Mains terminals and temperature probes leave the hot top of a laboratory stirrer through one hole in an earthed steel tray. They need an insulating guide down into the housing.

Datum: the hole's centre on the tray's upper face, in mm.
- The tray is 1.5 thick and its hole is 23 across.
- Above it, a soft insulating board has a pocket 26 square and 4.2 deep.
- The housing's duct, 23 across at its narrowest, starts 3.5 below the datum. The guide must pass the housing's ceiling, 23 below.
- Two live tabs, 4.8 × 0.5 with the 4.8 along x, pass at (±5.5, 4) and end 33.5 below, where spade connectors need 8 of free tab. Their 7 mm wide shoulders sit 4.5 above the datum.
- Two probes pass at (±4, −6), with sleeves 3.2 across.
- Pulls on the mains leads must not reach the heater, which runs at up to 590 °C.

Yearly need: 20,000.

Bare live tabs pass through earthed steel close to a heater, which rules out plastic. I choose steatite, pressed and fired: a plain shape with every hole along the pressing axis.

The 22 mm barrel clears the tray and duct by 0.5 mm all round. It ends 25.5 mm below the tray's upper face, 2.5 mm past the housing's ceiling, and leaves 8 mm of tab for the connectors.

A flange 25 mm square and 4 mm thick is trapped between tray and board, so it needs no fastener. Being square, it turns by 4° at most, which keeps the holes in line.

The tabs run in slots of 5.6 × 1.5 mm. Their 7 mm shoulders cannot enter, so a pull on a lead ends at the bush after 0.5 mm; the welds are still to be tested. The probes have 3.6 mm holes. Ceramic 5.4 mm wide parts the two live slots, and about 7.4 mm parts them from the probes.

The part in OpenSCAD (millimetres):

```openscad
// Lead bush. The datum, the hole's centre on the tray's upper face, lies at [0, 68, 78.5]; z points up.

$fn = 96;

DUCT_AT = [0, 68];
SKIRT_Z = 78.5;
TRAY_T = 1.5;
PAN_Z = SKIRT_Z - 1.5;  // the tray's underside
TRAY_Z = PAN_Z + TRAY_T;
BUSH_D = 22;
BUSH_HEAD = 25;
BUSH_TOP = 82.5;
BUSH_FOOT = 53;
TAB_W = 4.8;
LEAD_X = 5.5;
LEAD_Y = DUCT_AT[1] + 4;
SENSOR_X = 4;
SENSOR_Y = DUCT_AT[1] - 6;
LEADS = [[-LEAD_X, LEAD_Y], [LEAD_X, LEAD_Y]];
SENSORS = [[-SENSOR_X, SENSOR_Y], [SENSOR_X, SENSOR_Y]];
CHAMFER = 0.5;
eps = 0.01;

module rounded_square(size, r) {
    offset(r) square(size - 2 * r, center = true);
}

module slot(length, width) {
    hull()
        for (side = [-1, 1])
            translate([side * (length - width) / 2, 0]) circle(d = width);
}

module plug() {
    r = BUSH_D / 2;
    rotate_extrude()
        polygon([
            [0, BUSH_FOOT],
            [r - CHAMFER, BUSH_FOOT],
            [r, BUSH_FOOT + CHAMFER],
            [r, BUSH_TOP],
            [0, BUSH_TOP]
        ]);
}

module bush() {
    difference() {
        translate(DUCT_AT) {
            translate([0, 0, TRAY_Z])
                linear_extrude(BUSH_TOP - TRAY_Z) rounded_square(BUSH_HEAD, 4);
            plug();
        }
        translate([0, 0, BUSH_FOOT - eps])
            linear_extrude(BUSH_TOP - BUSH_FOOT + 2 * eps) {
                for (p = SENSORS) translate(p) circle(1.8);
                for (p = LEADS) translate(p) slot(TAB_W + 0.8, 1.5);
            }
    }
}

bush();
```
